This is the chassis of a round robot vacuum (11 N, damp floors, 100,000 a year); sizes run from the body's centre on the floor, front +y. A swivelling wheel carrier turns in a 71 mm well at (0, 90), ceiling at 33, and its gearbox stands on that ceiling with 2.6 mm screws at (-16.4, 84), (-16.4, 108) and (21, 84); rear wheels run on 2.7 x 27 pins at (±85, -68), 16 up, and 6.4 mm brush bushes sit at (±82.5, 86.5), seats at 22.4 and 49. Shell bosses end at 47 over 2.6 mm screws at (±60, 105.5), (±112, 32), (±58, -104), and band bosses over 2.2 mm screws at radius 130.5, 25, 90 and 155° from +x; fan, 18.6 x 69 cell, circuit board and a 50 x 4 suction mouth at y 35 also mount here, inside radius 137.7 behind and 135.8 in front, at least 6 above the floor. The bin rests here at 18.5, inside a well of the shell whose foot needs a kerb; a mop cloth hangs from two 25 mm hook patches at (±50, 5), a 100 mm wide grille stands in the rear rim from 12.5 up, and the charging plug enters from +x at y -20, 20.2 up.

So many seats in one piece call for a moulding, and ABS is stiff and tough enough for knocks. The dish is 2.5 thick with its underside at 7.5. Ten gussets, 1.4 thick, brace its rim.

The wheel well rises from the floor as a cup with 2 mm walls, so the gearbox stands directly over the wheels. Each brush tower is one tube with a bush seat at both ends; a flat in the seat keeps the bush from turning.

Case screws go up hollow tubes to seats at 45.2. That hides the heads and lets short screws reach the bosses at 47.

Each rear pin lies in notches open downward, which carry the load, and two sprung leaves keep it in. To pass the pin a leaf bends 0.95 over 12.4 mm: 3 x 1.72 x 0.95 / (2 x 12.4²) = 1.6 % strain, acceptable for a single fitting. Windows above the barbs let the mould open without slides.

The part in build123d (millimetres):

```python
"""Tray."""

import math
from build123d import *

DRAFT = 0.6  # inside walls, bosses and ribs
SKIN_DRAFT = 1  # outer walls
TRAY_WALL, WELL_WALL = 2.5, 2
THIN = 1.6  # inner mouldings
PLAY = 0.15  # on the diameter of a bush in its seat
BIG, SMALL, MINI = 2.6, 2.2, 1.7  # tapping screws
PILOT = {BIG: 2.05, SMALL: 1.75, MINI: 1.3}
CLEAR = {BIG: 2.9, SMALL: 2.5, MINI: 2}
BOSS = {BIG: 5.6, SMALL: 4.8, MINI: 4}
RADIUS = 140
HEM = 12.5  # lower edge of the shell's side wall and of the grille
INNER_R = 135.4  # the tray's rim in front
BAND_ANGLES = (25, 90, 155)  # its screws
BAND_SCREW_R = 130.5
GRILLE_W = 100
UNDER = 7.5  # floor clearance
FLOOR = UNDER + TRAY_WALL
TRAY_TOP, TRAY_REAR_R, TRAY_STEP = 24, 137.2, -11.5
TUBE_TOP, TUBE_SEAT = 47, 45.2  # screw tubes
CASE_SCREWS = [(s * x, y) for x, y in ((60, 105.5), (112, 32), (58, -104)) for s in (-1, 1)]
BAND_SCREWS = [(BAND_SCREW_R * math.cos(math.radians(a)), BAND_SCREW_R * math.sin(math.radians(a))) for a in BAND_ANGLES]
TRAY_RIBS = (34, 68, 112, 146, 170, 190, 205, 230, 310, 335)  # angles of the gussets inside its wall
WIRE_GUIDES = [(56, 76), (96, 40)]
TRAY_VENTS, TRAY_VENT = [(x, -125) for x in (-18, -6, 6, 18)], (6, 12)  # slots under the fan's duct
WHEEL_D = 32
AXLE_Z = WHEEL_D / 2
SWIVEL_Y, WELL_D, WELL_Z = 90, 71, 33
WELL_TOP = WELL_Z + WELL_WALL
IDLER_X, IDLER_Y, IDLER_PIN_D, IDLER_PIN_L = 85, -68, 2.7, 27
IDLER_BAY = (11.4, 36, 33.4)  # width, length, ceiling
CLIP_X, CLIP_W, CLIP_T, CLIP_BARB, CLIP_ROOT, CLIP_Z = 10.8, 4, 1.7, 0.95, 27, 14.6  # the leaves that keep each pin in
MOTOR_FLATS = 15.1
BOX_FLOOR = WELL_TOP + 1.2
SPLIT = BOX_FLOOR + MOTOR_FLATS / 2  # the gearbox parts on the motor's axis
BOX_MOUNTS = [(-16.4, 84), (-16.4, 108), (21, 84)]
SPIGOT_D = 11
BRUSH_X, BRUSH_Y = 82.5, 86.5
BRUSH_BAY_D, BRUSH_BAY_Z, TOWER_TOP = 27, 19.1, 49
BUSH_D, BUSH_FLAT, BUSH_L, BUSH_FLANGE, BUSH_Z = 6.4, 5.8, 2.8, (9, 1.2), 22.4  # flange: diameter, thickness; seat of the lower bush
FAN_Y = -56
FAN_BASE = 25.5
FAN_SCREWS = [(x, FAN_Y + y) for x, y in ((31.9, 25.1), (-39.9, 20.5), (-45.8, -42), (22.3, -54.2))]
BIN_W, BIN_BACK, BIN_FRONT, BIN_R, BIN_STEP = 156, -82, 49, 22, -11.5
BIN_LOW = 18.5
BIN_POSTS = [(s * x, y) for x, y in ((22, -4), (55, 36)) for s in (-1, 1)]
BIN_PLAY = 0.65
KERB = (1.3, 3)
INLET_L = 4
INLET_Y = 35
SCRAPER_W = 72
SCRAPER_T = 1.1
CLAMP_Z, CLAMP_SCREWS = 14.6, [(x, INLET_Y - 12) for x in (-28, 0, 28)]
CLOTH_SLOPE = 5
PATCH = 25
PATCH_X = 50
PATCH_Y = 5
PATCH_Z = UNDER + 1.7
CELL_D, CELL_L, CELL_X, CELL_Y, CELL_Z = 18.6, 69, 57, -60, 19.7  # 18650 with its protection
CELL_ROOM, CELL_PAD, CELL_SQUEEZE = 19.2, (12, 9, 3), 1  # for cells up to 19 x 69.5; the foam under the strap and behind the cell
CELL_FRONT, CELL_STOP = CELL_Y + CELL_L / 2, CELL_Y - CELL_L / 2 - CELL_PAD[2] + CELL_SQUEEZE
STRAP_Y, STRAP_SPAN = -44, 29.4
BOARD_T = 1.6
BOARD_AT = (109.5, -6, 15)
BOARD_HOLES, BOARD_POSTS = [(-16, -23.5), (16, -2)], [(-17, 25), (17, 25), (17, -25)]
SOCKET_AT = (10.7, -14)
SOCKET_NOTCH = 9.5
DC_SOCKET_AXIS = 3.6  # the plug's axis above the board


def discs(d, *spots):
    with BuildSketch() as sketch:
        with Locations(*(spots or [(0, 0)])):
            Circle(d / 2)
    return sketch.sketch


def pads(w, l, r, *spots):
    with BuildSketch() as sketch:
        with Locations(*(spots or [(0, 0)])):
            RectangleRounded(w, l, r) if r else Rectangle(w, l)
    return sketch.sketch


def span(x0, x1, y0, y1, r=0):
    return pads(x1 - x0, y1 - y0, r, ((x0 + x1) / 2, (y0 + y1) / 2))


def outline(*corners):
    """A polygon; a third number rounds that corner."""
    with BuildSketch() as sketch:
        with BuildLine():
            Polyline(*[c[:2] for c in corners], close=True)
        make_face()
        for x, y, r in [c for c in corners if len(c) > 2]:
            fillet(sketch.vertices().sort_by_distance((x, y))[0], r)
    return sketch.sketch


def prism(sketch, z0, z1, draft=None):
    """The sketch at full size on z0, drawn to z1 with its sides leaning in. Sides up to 3 high stay square."""
    draft = DRAFT * (abs(z1 - z0) > 3) if draft is None else draft
    solids = [Solid.extrude(face.moved(Pos(0, 0, z0)), (0, 0, z1 - z0)) for face in sketch.faces()]
    root = Plane((0, 0, z0), z_dir=(0, 0, z1 - z0))
    return Part([s.draft([f for f in s.faces() if abs(f.normal_at().Z) < 0.5], root, draft) if draft else s for s in solids])


def put(sketch, z0, z1, draft=None):
    add(prism(sketch, z0, z1, draft))


def cut(sketch, z0, z1, draft=None):
    add(prism(sketch, z0, z1, draft), mode=Mode.SUBTRACT)


def turned(*corners):
    """A profile of (radius, height) revolved about z."""
    return Solid.revolve(Plane.XZ * outline(*corners).face(), 360, Axis.Z)


def along_x(sketch, x0, x1):
    """A sketch of (y, z) drawn from x0 to x1."""
    return Part([Solid.extrude(Plane.YZ.offset(x0) * face, (x1 - x0, 0, 0)) for face in sketch.faces()])


def along_y(sketch, y0, y1):
    """A sketch of (x, z) drawn from y0 to y1."""
    return Part([Solid.extrude(Plane.XZ.offset(-y0) * face, (0, y1 - y0, 0)) for face in sketch.faces()])


def bosses(screw, spots, root, tip, floor):
    """Screw bosses from root to tip, cored down to floor, with a lead-in."""
    way = math.copysign(1, tip - root)
    add(prism(discs(BOSS[screw], *spots), tip, root, -DRAFT))
    cut(discs(PILOT[screw] + 0.05, *spots), tip, floor, DRAFT)
    cut(discs(PILOT[screw] + 0.6, *spots), tip, tip - way * 0.4, 40)


def mirrored(x, y):
    return [(-x, y), (x, y)]


def on_board(spots):
    return [(BOARD_AT[0] + x, BOARD_AT[1] + y) for x, y in spots]


def bin_plan(grow=0):
    return span(-BIN_W / 2 - grow, BIN_W / 2 + grow, BIN_BACK - grow, BIN_FRONT + grow, BIN_R + grow)


def behind(y, z0, z1):
    return prism(span(-2 * RADIUS, 2 * RADIUS, -2 * RADIUS, y), z0, z1, DRAFT)


def socket_notch(z0):
    """The round-ended notch for the charging plug, open toward z0."""
    y, z, r = BOARD_AT[1] + SOCKET_AT[1], BOARD_AT[2] + BOARD_T + DC_SOCKET_AXIS, SOCKET_NOTCH / 2
    end = z + math.copysign(r, z - z0)
    return along_x(outline((y - r - 0.3, z0), (y - r, end, r - 0.6), (y + r, end, r - 0.6), (y + r + 0.3, z0)), INNER_R - 4, RADIUS + 1)


def tray_body(wall):
    """The tray's dish less a wall; it is wider behind, where it lies inside the shell."""
    top = TRAY_TOP + wall
    lean = math.tan(math.radians(SKIN_DRAFT))
    corner = lambda r: [(r - 0.7, UNDER + wall), (r + 0.7 * lean, UNDER + wall + 0.7)] if wall else [(r, UNDER, 2.5)]
    dish = lambda r: turned((0, UNDER + wall), *corner(r - wall - (TRAY_TOP - UNDER - wall) * lean), (r - wall + wall * lean, top), (0, top))
    return dish(INNER_R) + (dish(TRAY_REAR_R) & behind(TRAY_STEP - wall, top + 1, UNDER - 1))


def idler_bay(wall, z0):
    w, l, ceiling = IDLER_BAY
    bay = prism(pads(w + 2 * wall + 0.5, l + 2 * wall + 0.5, 0), z0, ceiling + wall).solid()
    return bay.fillet(13 + wall, bay.edges().group_by(Axis.Z)[-1].filter_by(Axis.X))


def idler_seat():
    """A notch in both walls of the bay bears the pin."""
    r = IDLER_PIN_D / 2 + 0.05
    return along_x(outline((-r - 0.4, UNDER - 1), (-r + 0.02, AXLE_Z + r - 0.05, r - 0.1), (r - 0.02, AXLE_Z + r - 0.05, r - 0.1), (r + 0.4, UNDER - 1)), -CLIP_X, CLIP_X)


def clip_pockets(wall=0):
    """Room for the pin's ends and for the leaves to bend."""
    plan = pads(2 * (IDLER_PIN_L / 2 + 0.35 - CLIP_X + wall), 8.4 + 2 * wall, 0, *mirrored(CLIP_X, 2))
    return prism(plan, UNDER + wall, CLIP_ROOT + wall)


def clip_windows():
    """Open above each barb."""
    return prism(pads(CLIP_W + 0.5, IDLER_PIN_D + 0.3, 0, *mirrored(CLIP_X, 0)), CLIP_ROOT + THIN + 1, CLIP_Z)


def clips():
    y, tip = IDLER_PIN_D / 2, CLIP_Z - 2.4
    leaf = outline((y, CLIP_ROOT + 1), (y, CLIP_Z), (y - CLIP_BARB, CLIP_Z), (y - CLIP_BARB + 0.01, CLIP_Z - 0.5), (y + 0.3, tip), (y + CLIP_T, tip), (y + CLIP_T + 0.15, CLIP_ROOT + 1))
    return along_x(leaf, -IDLER_PIN_L, IDLER_PIN_L) & prism(pads(CLIP_W, 10, 0, *mirrored(CLIP_X, 0)), CLIP_ROOT + 1, tip)


def bush_plan(grow, *spots):
    """Round, with a flat that keeps the bush from turning."""
    return discs(BUSH_D + 2 * grow, *spots) & pads(BUSH_D + 2 * grow, 2 * BUSH_D, 0, *[(x + BUSH_FLAT - BUSH_D, y) for x, y in spots])


def grille_notch():
    return prism(span(-GRILLE_W / 2 - 0.35, GRILLE_W / 2 + 0.35, -2 * RADIUS, 20 - RADIUS), TRAY_TOP + 1, HEM)


def patch_seats(wall):
    """Two sloping hollows in the underside, grown by a wall."""
    half, slope = PATCH / 2 + 0.5 + wall, math.tan(math.radians(CLOTH_SLOPE))
    side = outline((PATCH_Y - half, UNDER + wall), (PATCH_Y + half, UNDER + wall), (PATCH_Y + half, PATCH_Z + wall + half * slope), (PATCH_Y - half, PATCH_Z + wall - half * slope))
    return [along_x(side, x - half, x + half) for x in (-PATCH_X, PATCH_X)]


def kerb_plan(out):
    """Round the foot of the bin's well."""
    return bin_plan(BIN_PLAY + WELL_WALL + out) & span(-RADIUS, RADIUS, BIN_STEP - BIN_PLAY - WELL_WALL - out, RADIUS)


swivel, towers, idlers = (0, SWIVEL_Y), mirrored(BRUSH_X, BRUSH_Y), mirrored(IDLER_X, IDLER_Y)
root = FLOOR - 0.2
with BuildPart() as tray:
    add(tray_body(0))
    add(tray_body(TRAY_WALL), mode=Mode.SUBTRACT)
    add([grille_notch(), socket_notch(TRAY_TOP + 1)], mode=Mode.SUBTRACT)
    put(pads(THIN, 6, 0, *mirrored(GRILLE_W / 2 - 3, -123.1)), root, TRAY_TOP)  # stays behind the grille
    cut(pads(*TRAY_VENT, 1, *TRAY_VENTS), UNDER, FLOOR)
    add(patch_seats(WELL_WALL))
    add(patch_seats(0), mode=Mode.SUBTRACT)
    put(kerb_plan(KERB[0]) + pads(28, 5, 0, (0, SWIVEL_Y - WELL_D / 2)) - kerb_plan(0), FLOOR, FLOOR + KERB[1])  # tied to the wheel well
    # wells, towers and screw tubes
    put(discs(WELL_D + 2 * WELL_WALL, swivel), WELL_TOP, root, -DRAFT)
    put(discs(BRUSH_BAY_D + 3.6, *towers), BRUSH_BAY_Z + WELL_WALL, root, -DRAFT)
    put(discs(BUSH_FLANGE[0] + 4.1, *towers), BRUSH_BAY_Z + WELL_WALL, BUSH_Z + 1.8)
    put(discs(BUSH_D + 3.6, *towers), BUSH_Z + 1.8, TOWER_TOP)
    put(discs(BOSS[BIG] + 3.8, *CASE_SCREWS), root, TUBE_TOP + 1)
    put(discs(BOSS[SMALL] + 3.6, *BAND_SCREWS), root, TUBE_TOP + 1)
    add([Pos(*at) * idler_bay(THIN, root) for at in idlers])
    add([Pos(*at) * clip_pockets(THIN) for at in idlers])
    cut(discs(WELL_D, swivel), WELL_Z, UNDER, -DRAFT)
    cut(discs(SPIGOT_D + 0.2, swivel), WELL_Z, WELL_TOP)
    cut(discs(BRUSH_BAY_D, *towers), BRUSH_BAY_Z, UNDER, -DRAFT)
    cut(discs(BUSH_FLANGE[0] + 0.7, *towers), BRUSH_BAY_Z, BUSH_Z)
    cut(bush_plan(-0.1, *towers), BUSH_Z, TOWER_TOP)
    for seat, way in ((BUSH_Z, 1), (TOWER_TOP, -1)):
        cut(bush_plan(PLAY / 2, *towers), seat, seat + way * (BUSH_L + 0.15))
    for screw, spots in ((BIG, CASE_SCREWS), (SMALL, BAND_SCREWS)):
        cut(discs(BOSS[screw], *spots), TUBE_SEAT, UNDER, -DRAFT)
        cut(discs(CLEAR[screw], *spots), TUBE_SEAT, TUBE_TOP)
        cut(discs(BOSS[screw] + 0.6, *spots), TUBE_TOP + 1, TUBE_TOP, 10)
    add([Pos(*at) * hollow for at in idlers for hollow in (idler_bay(0, UNDER), idler_seat(), clip_pockets())], mode=Mode.SUBTRACT)
    add([Pos(*at) * clips() for at in idlers])
    add([Pos(*at) * clip_windows() for at in idlers], mode=Mode.SUBTRACT)
    rib = lambda r: prism(span(r - 10, r - 1.5, -0.7, 0.7), root, TRAY_TOP - 2)
    add([rib(INNER_R if a < 180 else TRAY_REAR_R).rotate(Axis.Z, a) for a in TRAY_RIBS])
    # inlet and bin seats
    cut(pads(SCRAPER_W + 0.4, INLET_L + 2 * SCRAPER_T + 0.4, 0, (0, INLET_Y)), UNDER, FLOOR)
    put(pads(12, 1.4, 0, *BIN_POSTS), root, BIN_LOW)
    # cell cradle
    cradle = prism(pads(CELL_ROOM + 2.4, 1.4, 0, *[(CELL_X, CELL_Y + y) for y in (-24, 2, 28)]), root, CELL_Z - 3)
    add(cradle - along_y(discs(CELL_ROOM, (CELL_X, CELL_Z + (CELL_ROOM - CELL_D) / 2)), -RADIUS, 0))
    put(pads(12, 1.5, 0, (CELL_X, CELL_FRONT + 0.75)), root, CELL_Z - 4)
    put(pads(CELL_PAD[0] + 1, 1.5, 0, (CELL_X, CELL_STOP - 0.7)), root, CELL_Z + 1)
    put(pads(4, 1.4, 0, *on_board(BOARD_POSTS)), root, BOARD_AT[2])
    guides = lambda out: [(x + s * out, y) for x, y in WIRE_GUIDES for s in (-1, 1)]
    put(pads(THIN, 6, 0, *guides(5)) + pads(4, THIN, 0, *guides(7)), root, 32)
    bosses(BIG, BOX_MOUNTS, WELL_TOP, SPLIT - THIN, WELL_TOP - 0.4)
    bosses(BIG, FAN_SCREWS, root, FAN_BASE, FLOOR)
    bosses(SMALL, CLAMP_SCREWS, root, CLAMP_Z, FLOOR - 0.9)
    bosses(SMALL, [(CELL_X + s * STRAP_SPAN / 2, STRAP_Y) for s in (-1, 1)], root, CELL_Z, FLOOR)
    bosses(SMALL, on_board(BOARD_HOLES), root, BOARD_AT[2], FLOOR - 0.6)

result = tray.part
```
